Please design the cover that hides the steelwork under an armrest pad. Take x from the post's axis, positive to the rear, and heights from the top of the two frame tubes, on which the pad's board lies. The tubes are 20 mm high, with outer faces 64 mm either side of the middle, and run from x −262 to 50. Their outer sides have pilot holes for 4.2 mm self-tapping screws at x −186 and 4, 10 mm down. The board reaches from x −330 to 155 and is 158 mm wide. A 28 mm collar round the post goes down through the cover. At the lowest setting a fixed sleeve comes within 57 mm of the tube tops. Hands, knees and disinfectant all reach this cover. Quantity: 600 a year, and no money for steel moulds.

Vacuum-formed ABS suits 600 a year: the mould is cheap, and the sheet wipes clean. It asks for draft, round edges and no undercuts, and a shallow tray gives all three.

The sides lean in by 3°. Inside, the shell is 65 mm either side of the middle at the rim, so 20 mm down it just meets the tubes' lower edges and the screws don't pull it out of shape. It runs from x −312 to 105, with corner radii of 45 mm in front and 40 mm behind. Both curves begin beyond the tube ends, so the tubes lie along straight walls. The rim stays about 12 mm inside the board's long edges, out of sight.

The wall is 2.2 mm and the depth 34 mm, which leaves 23 mm above the sleeve. The lower edge has a large radius for hands and knees. After trimming, four 4.5 mm screw holes are drilled, and a 30 mm hole that clears the collar by 1 mm all round. Left and right are the same.

The part in OpenSCAD (millimetres):

```openscad
// Arm shell.

$fn = 96;

LIGHT = [20, 20, 2, 3];
SCREW_HOLE = 4.5;
ARM_RAIL_Y = 54;
ARM_SCREWS = [-186, 4];
COLLAR_D = 28;
DRAFT = 3;
OVERRUN = 10;
RIM_GAP = 0.3;
ARM_WALL = 2.2;
LEAN = tan(DRAFT);
// rear x, front x, half width, corner radius at each end
ARM_SHELL = [-312, 105, ARM_RAIL_Y + LIGHT[0] / 2 + LIGHT[1] * LEAN, 45, 40];
ARM_SHELL_DEPTH = 34;
POST_HOLE = COLLAR_D + 2;
ARC_STEPS = 24;

// A round corner that narrows downward; r is its radius at z = 0, fillet that of its bottom edge.
module corner(r, bottom, top, fillet) {
    cx = r + (bottom + fillet) * LEAN - fillet / cos(DRAFT);
    cz = bottom + fillet;
    rotate_extrude($fn = 192)
        polygon(concat(
            [[0, bottom]],
            [for (i = [0 : ARC_STEPS])
                let (a = -90 + i * (90 - DRAFT) / ARC_STEPS)
                [cx + fillet * cos(a), cz + fillet * sin(a)]],
            [[r + top * LEAN, top], [0, top]]
        ));
}

// A block that narrows downward from the rim, with a rounded bottom edge.
module arm_shell_form(wall, top) {
    bottom = ARM_WALL - ARM_SHELL_DEPTH - wall;
    x0 = ARM_SHELL[0];
    x1 = ARM_SHELL[1];
    half = ARM_SHELL[2];
    r0 = ARM_SHELL[3];
    r1 = ARM_SHELL[4];
    hull()
        for (side = [-1, 1]) {
            translate([x0 + r0, side * (half - r0), 0])
                corner(r0 + wall, bottom, top, 13 + wall);
            translate([x1 - r1, side * (half - r1), 0])
                corner(r1 + wall, bottom, top, 13 + wall);
        }
}

module blank() {
    difference() {
        arm_shell_form(ARM_WALL, -RIM_GAP);
        arm_shell_form(0, OVERRUN);
    }
}

module screw_holes() {
    for (x = ARM_SCREWS)
        translate([x, 0, -LIGHT[1] / 2])
            rotate([90, 0, 0])
                cylinder(d = SCREW_HOLE, h = 2 * (ARM_SHELL[2] + OVERRUN), center = true);
}

module post_hole() {
    translate([0, 0, -ARM_SHELL_DEPTH])
        cylinder(d = POST_HOLE, h = 12, center = true);
}

difference() {
    blank();
    screw_holes();
    post_hole();
}
```
